- Holds the worm drive of a robot's wrist at the end of its forearm. 40 a year, outdoors, IP54.
- Datum: the wrist's axis is z, output toward +z; x runs back along the forearm.
- Forearm: box tube, 56 x 26 mm inside, centred on y = 22, z = 0, from x = 52 on. The whole drive must slide out of it for service.
- Worm wheel: 60.8 mm across, at z = 0.
- Worm: along x at y = 37.5. Its bearings are 22 mm outside; a shim under the far one ends at x = -23. The motor's face lies at x = 108, held by four M2.5 screws on a 19.4 mm square round the worm's axis.
- Output bearing: 42 mm outside, z = 7 to 16. Seal 37 mm, then a flange at z = 21.5.
- Cover: 104 mm across, on z = -15; it carries the output's second bearing, and a spigot 61.95 mm across and 2 mm high centres it in the wheel's room. Four M3 screws on an 80 mm circle, at 30, 150, 210 and 330° from x.
- Cables pass from the tube to the cover at (39.5, 3).
- Rail for the hand's motor drivers, inside the tube: two M3 screws hold it against the housing's end at x = 108, at y = 17.5, z = 2 and -6.
- Load: the clutch slips at 50 N m, when the worm thrusts with 1.75 kN.

Worm, wheel and output bearing need true distances from each other, so one block of aluminium 6061-T6 holds them all, milled from four sides.

The body is 30 mm thick, with a boss for the seal up to z = 20.5. It is round at 52 mm radius, but the far corner of the worm's bore stands 53.5 mm from the axis, so the outline bulges there. Both worm bearings slide into one 22 mm bore from the motor's end; its floor takes forward thrust.

A spigot 56 mm long enters the tube with 0.15 mm of play a side. It isn't glued, so that the drive can come out: six M5 screws, three on each side, draw the tube's walls onto it. They sit in the solid web between the worm's bore and a 14 mm cable bore. The spigot's wall over the worm's bore is only 1.3 mm, and the tube doesn't back it: the screws draw in the walls at the sides, and the play stays open here. But the near bearing, 115 mm from the far one, presses on it with only 0.24 kN when the clutch slips (0.64 kN x 19 / 115 from the teeth's separating force, and 1.75 kN x 9 / 115 from the thrust). That is 1.8 MPa on its seat, which the wall carries.

The wheel's room is 62 mm wide and opens toward the cover.

The part in CadQuery (millimetres):

```python
"""Wrist housing."""

import math
import cadquery as cq

SLIDE = 0.02
PRESS = 0.02
LEAD_IN = 0.5
EDGE = 1.5  # chamfer round milled housings
PITCH = {2.5: 0.45, 3: 0.5, 4: 0.7, 5: 0.8, 6: 1, 8: 1.25, 10: 1.5}

# the worm, its motor toward +x
module, pitch_d = 1.5, 18
bearing = (10, 22, 6)  # bore, outside, width
far = 16  # to the shoulder
motor_face = 108
screws = [(x, y) for x in (-9.7, 9.7) for y in (-9.7, 9.7)]  # of the motor's flange
screw_m = 2.5
WORM_SHIM = (15, 21, 1)  # DIN 988, under the wrist worm's far bearing

# the joint: z is the axis, the output toward +z, the wheel at z = 0, the worm on the +y side
teeth = 38
web = 3
inner, lining, plate = 1, 1, 2  # the clutch's pack, on each side of the web: inner plate, lining, pressure plate
spacer = 1.5
main = (25, 42, 9)
seal = (30, 37, 4)
drum_r = 52
half = 15  # of the housing's thickness

centre = (module * teeth + pitch_d) / 2
room_r = module * (teeth + 2) / 2 + 1
z_main = web / 2 + inner + lining + plate + spacer
z_face = z_main + main[2] + seal[2] + 0.5

CAP_ANGLES = (30, 150, 210, 330)
CAP_CIRCLE = 80
FORE_TUBE = (60, 30, 2, 4)
FORE_OFFSET = 22
FORE_NECK = 52
SEAM = (1, 0.5)
SEAM_AT = 15
WRIST_TUBE_SCREWS, WRIST_CABLE, WRIST_TUBE_PLAY = [(x, 18) for x in (62, 79, 96)], (39.5, 3), 0.15  # the wrist's spigot comes out for service: its screws draw the tube's walls onto it
DRIVER_RAIL_Y = 17.5
WRIST_INSIDE = FORE_TUBE[1] / 2 - FORE_TUBE[2] - WRIST_TUBE_PLAY


def polar(r, angle, x=0, y=0):
    return x + r * math.cos(math.radians(angle)), y + r * math.sin(math.radians(angle))


def tapped(places, m, depth, way=-1):
    """Blind threads, drilled three pitches deeper."""
    thread = places.circle(m / 2).extrude(way * depth)
    core = places.circle((m - PITCH[m]) / 2).extrude(way * (depth + 3 * PITCH[m]))
    return thread.union(core)


# drum and neck, with tangents from the drum to the neck's corner and to the small round
neck_y, top_y = -14, FORE_OFFSET + FORE_TUBE[0] / 2
round_x, round_y, round_r = -18, drum_r - 8, 8
leave = 2 * math.degrees(math.atan2(round_y, round_x)) - 90
arrive = 360 + 2 * math.degrees(math.atan2(neck_y, FORE_NECK))
housing = (
    cq.Workplane("XY", origin=(0, 0, -half))
    .moveTo(FORE_NECK, neck_y)
    .lineTo(FORE_NECK, top_y)
    .lineTo(round_x, top_y)
    .threePointArc(polar(round_r, (90 + leave) / 2, round_x, round_y), polar(round_r, leave, round_x, round_y))
    .lineTo(*polar(drum_r, leave))
    .threePointArc(polar(drum_r, (leave + arrive) / 2), polar(drum_r, arrive))
    .close()
    .extrude(2 * half)
    .faces("|Z").edges().chamfer(EDGE)
)

# seam
housing = housing.cut(
    cq.Workplane("XY").box(SEAM[0], 2 * SEAM[1], FORE_TUBE[1]).translate((-SEAM_AT, drum_r, 0))
)

# collar round the seal
housing = housing.union(
    cq.Workplane("XY", origin=(0, 0, half))
    .circle(25).extrude(z_face - half)
    .faces(">Z").edges().chamfer(LEAD_IN)
)

# spigot for the tube
spigot = (
    cq.Workplane("YZ", origin=(FORE_NECK, FORE_OFFSET, 0))
    .rect(FORE_TUBE[0] - 2 * FORE_TUBE[2] - 2 * WRIST_TUBE_PLAY, 2 * WRIST_INSIDE)
    .extrude(motor_face - FORE_NECK)
    .edges("|X").fillet(FORE_TUBE[3] - FORE_TUBE[2] + 1)
    .faces(">X").edges().chamfer(LEAD_IN)
)
housing = housing.union(spigot)

# room for the wheel, and seats for the main bearing and its seal
main_r, seal_r = (main[1] - PRESS) / 2, seal[1] / 2
wheel_room = (
    cq.Workplane("XZ")
    .polyline([
        (0, -half),
        (room_r + LEAD_IN, -half),
        (room_r, -half + LEAD_IN),
        (room_r, z_main),
        (main_r + LEAD_IN, z_main),
        (main_r, z_main + LEAD_IN),
        (main_r, z_main + main[2]),
        (seal_r, z_main + main[2]),
        (seal_r, z_face - LEAD_IN),
        (seal_r + LEAD_IN, z_face),
        (0, z_face),
    ])
    .close()
    .revolve(360, (0, 0, 0), (0, 1, 0))
)
housing = housing.cut(wheel_room)

# Both bearings slide into one bore, and the motor's spigot holds them against its floor.
# The reamed bore runs out round a shim.
floor = -far - bearing[2]
bore_r, shim_r = (bearing[1] + SLIDE) / 2, (bearing[1] - 0.4) / 2
worm_bore = (
    cq.Workplane("XY", origin=(0, centre, 0))
    .polyline([
        (motor_face, 0),
        (motor_face, bore_r + LEAD_IN),
        (motor_face - LEAD_IN, bore_r),
        (floor - 0.4, bore_r),
        (floor - 0.4, shim_r),
        (floor - WORM_SHIM[2], shim_r),
        (floor - WORM_SHIM[2], 0),
    ])
    .close()
    .revolve(360, (0, 0, 0), (1, 0, 0))
)
housing = housing.cut(worm_bore)
motor_seats = cq.Workplane("YZ", origin=(motor_face, centre, 0)).pushPoints(screws)
housing = housing.cut(tapped(motor_seats, screw_m, 2 * screw_m + 1.5))

# screws of the cap
cap_seats = cq.Workplane("XY", origin=(0, 0, -half)).pushPoints([polar(CAP_CIRCLE / 2, a) for a in CAP_ANGLES])
housing = housing.cut(tapped(cap_seats, 3, 11, way=1))

# way for the cable
housing = housing.cut(
    cq.Workplane("YZ", origin=(motor_face, WRIST_CABLE[1], -2)).circle(7).extrude(WRIST_CABLE[0] - motor_face)
)
housing = housing.cut(
    cq.Workplane("XY", origin=(*WRIST_CABLE, -half)).circle(5.5).extrude(half + 2)
)

# screws of the tube, from both sides
for side in (1, -1):
    tube_seats = cq.Workplane("XY", origin=(0, 0, side * WRIST_INSIDE)).pushPoints(WRIST_TUBE_SCREWS)
    housing = housing.cut(tapped(tube_seats, 5, 9.5, way=-side))

# screws of the driver's rail
rail_seats = cq.Workplane("YZ", origin=(motor_face, 0, 0)).pushPoints([(DRIVER_RAIL_Y, z) for z in (2, -6)])
housing = housing.cut(tapped(rail_seats, 3, 7))

result = housing
```
